- Keeps the inner rings of two 608 bearings apart in a belt idler.
- The outer rings rest on either side of a web in the idler, 2 mm wide and bored 18.
- The inner rings are 12.5 across and sit on a fixed 8 mm axle. A nut clamps them together through this part.
- The idler turns round it, so it must not touch the web.
- The bearings should run free, without axial preload.
- 600 a year, in a dry, covered drive.

The nut's clamping force has to pass from one inner ring to the other without reaching the balls. The ring is therefore 2 mm long, equal to the web between the outer rings. A shorter one would let the nut draw the inner rings together and load the bearings.

Its 8.2 bore slips over the axle. The outside is 11: it stays within the 12.5 inner rings, clear of the bearings' shields, and leaves 3.5 mm to the turning web.

It is turned and parted from free-cutting steel bar, which gives short chips and square faces on so thin a piece, then blackened against rust. Softer plastic would creep under the nut and let it loosen.

The model, in build123d:

```python
"""Idler ring."""

from functools import cache
from build123d import *

def outline(plane, points):
    """A sketch of a polygon; a third number rounds that corner."""
    with BuildSketch(plane) as sketch:
        with BuildLine():
            Polyline(*[p[:2] for p in points], close=True)
        make_face()
        for radius in {p[2] for p in points if len(p) > 2}:
            spots = [Vector(p[:2]) for p in points if p[2:] == (radius,)]
            fillet([v for v in sketch.vertices() if any((Vector(v) - s).length < 1e-6 for s in spots)], radius)
    return sketch.sketch


def turned(profile, mode=Mode.ADD):
    """A profile of (diameter, z) points, revolved about z."""
    revolve(outline(Plane.XZ, [(d / 2, *rest) for d, *rest in profile]), Axis.Z, mode=mode)


def ring(outside, bore, length):
    turned([(bore, 0), (outside, 0), (outside, length), (bore, length)])


@cache
def make_idler_ring():
    with BuildPart() as spacer:
        ring(11, 8.2, 2)
    return spacer.part


result = make_idler_ring()
```
